A soft finger's hollow rubber root is trapped in a metal cup with a flat lid. This insert stands inside the root and makes it airtight. Datum: the lid's inner face, on which the rubber bears, is x = 4.5 mm, x toward the cup's back; z up from the cup's underside.

- The root's hollow runs from x = 6.5 to 27.5 mm, is 18.1 mm wide at x = 6.5 mm and tapers by 2 degrees each side toward the back, and reaches from z = 6.2 mm to its open top at 24.5 mm.
- Its rubber wall is 2 mm thick. Metal backs it all round up to z = 11 mm; above that only the lid and the boss at the air hole do. A seal needs about a quarter of the rubber's thickness as squeeze.
- Air enters through a 4 mm hole in the back wall at z = 18.5 mm and must leave downward into the finger. A metal boss presses the rubber inward round that hole.
- Air from -85 to 120 kPa, 300 cycles a minute.
- Pushed in by hand from above; 4,000 a year.

Air must turn from the back wall down into the finger, so the insert is a hollow box, open below and closed on top, with a 4 mm hole facing the port.

A bead 2.4 mm high runs round it near the open end and stands 0.5 mm into the rubber, a quarter of the 2 mm wall. A tapered lead-in below it, 1.2 mm high, lets the insert slide in by hand. The bead sits where the box is weakest, so the wall is 3 mm thick to keep it from bowing inward.

The boss at the port pushes the insert toward the lid and could tip it. A rib 4 mm wide on the opposite side squeezes the rubber there by 0.5 mm at the bead and 0.3 mm at the top, and holds the insert against the port's seal.

Acetal moulds accurately and slides well into rubber. It creeps under steady load, so the squeeze falls somewhat with time. The walls have 0.6 degrees of draft, and a side pin forms the air hole.

The part in FreeCAD (millimetres):

```python
"""Root insert."""

import math
import FreeCAD as App
import Part
from FreeCAD import Vector

LEG_T = 4.5
SIDE_DRAFT = 2
PORT_Z = 18.5
ROOT_BACK, ROOT_W, ROOT_R, ROOT_WALL, ROOT_LOW, ROOT_TOP = 29.5, 22.2, 3.5, 2, 4.2, 24.5
AIR_HOLE_D = 4
SQUEEZE = 0.5  # a quarter of the root's wall
INSERT_WALL, INSERT_DRAFT, BEAD_LEAD, BEAD_H = 3, 0.6, 1.2, 2.4  # the wall backs the bead at the insert's open end
BACKING_W = 4  # a rib opposite the air hole squeezes the root against the lid, and so keeps the insert on the port's seal
INSERT_LOW = ROOT_LOW + ROOT_WALL


def tan(degrees):
    return math.tan(math.radians(degrees))


def corner_arcs(corners, z):
    """For each corner (x, y, radius) of a closed outline: where its arc starts, its middle and its end."""
    arcs = []
    for k, (x, y, radius) in enumerate(corners):
        at = Vector(x, y, z)
        before, after = corners[k - 1], corners[(k + 1) % len(corners)]
        back = (Vector(before[0], before[1], z) - at).normalize()
        on = (Vector(after[0], after[1], z) - at).normalize()
        half = math.acos(back.dot(on)) / 2
        run = radius / math.tan(half)
        middle = at + (back + on).normalize() * (radius * (1 / math.sin(half) - 1))
        arcs.append((at + back * run, middle, at + on * run))
    return arcs


def rounded_outline(corners, z):
    """A wire at height z from corners (x, y, radius)."""
    arcs, edges = corner_arcs(corners, z), []
    for before, (start, middle, end) in zip(arcs[-1:] + arcs[:-1], arcs):
        edges.append(Part.LineSegment(before[2], start).toShape())
        edges.append(Part.Arc(start, middle, end).toShape())
    return Part.Wire(edges)


def frustum(a, b):
    """A block with flat faces between two rings of corners."""
    sides = [[a[k - 1], a[k], b[k], b[k - 1]] for k in range(len(a))]
    faces = [Part.Face(Part.makePolygon(corners + corners[:1])) for corners in (a[::-1], b, *sides)]
    return Part.Solid(Part.Shell(faces))


def root_outline(z, inset, radius):
    """The finger's root from above, which follows the cup's draft."""
    half = lambda x: ROOT_W / 2 - inset - (x - LEG_T) * tan(SIDE_DRAFT)
    x0, x1 = LEG_T + inset, ROOT_BACK - inset
    r = radius - inset
    return rounded_outline([(x0, -half(x0), r), (x1, -half(x1), r), (x1, half(x1), r), (x0, half(x0), r)], z)


def insert_layers(layers, radius=ROOT_R):
    """A solid through the root's outline at (z, inset)."""
    return Part.makeLoft([root_outline(z, inset, radius) for z, inset in layers], True, True)


def insert_body():
    """The insert's outside: lead-in, sealing bead, drafted wall, and the backing rib that rises from the bead."""
    bead, top = INSERT_LOW + BEAD_LEAD, ROOT_TOP
    lean = lambda z: (z - PORT_Z) * tan(INSERT_DRAFT)
    shoulder = bead + BEAD_H + SQUEEZE
    rib = []
    for z in (bead + BEAD_H, top):
        crest, half, flank = LEG_T + ROOT_WALL - SQUEEZE + lean(z) - lean(bead), BACKING_W / 2 - lean(z), 2 * SQUEEZE
        rib.append([Vector(crest, half, z), Vector(crest, -half, z),
                    Vector(crest + flank, -half - flank, z), Vector(crest + flank, half + flank, z)])
    body = insert_layers([(INSERT_LOW, ROOT_WALL + 0.1), (bead, ROOT_WALL - SQUEEZE), (bead + BEAD_H, ROOT_WALL - SQUEEZE + BEAD_H * tan(INSERT_DRAFT)),
                          (shoulder, ROOT_WALL + lean(shoulder)), (top, ROOT_WALL + lean(top))])
    return body.fuse(frustum(*rib)).removeSplitter()


def insert_room():
    top, inset = ROOT_TOP - INSERT_WALL, ROOT_WALL + INSERT_WALL
    return insert_layers([(INSERT_LOW, inset - (top - INSERT_LOW) * tan(INSERT_DRAFT)), (top, inset)], inset + INSERT_WALL / 2)


air_hole = Part.makeCylinder(AIR_HOLE_D / 2, 4 * INSERT_WALL,
                             Vector(ROOT_BACK - ROOT_WALL - 2 * INSERT_WALL, 0, PORT_Z), Vector(1, 0, 0))

result = insert_body().cut(insert_room()).cut(air_hole)
Part.show(result)
```
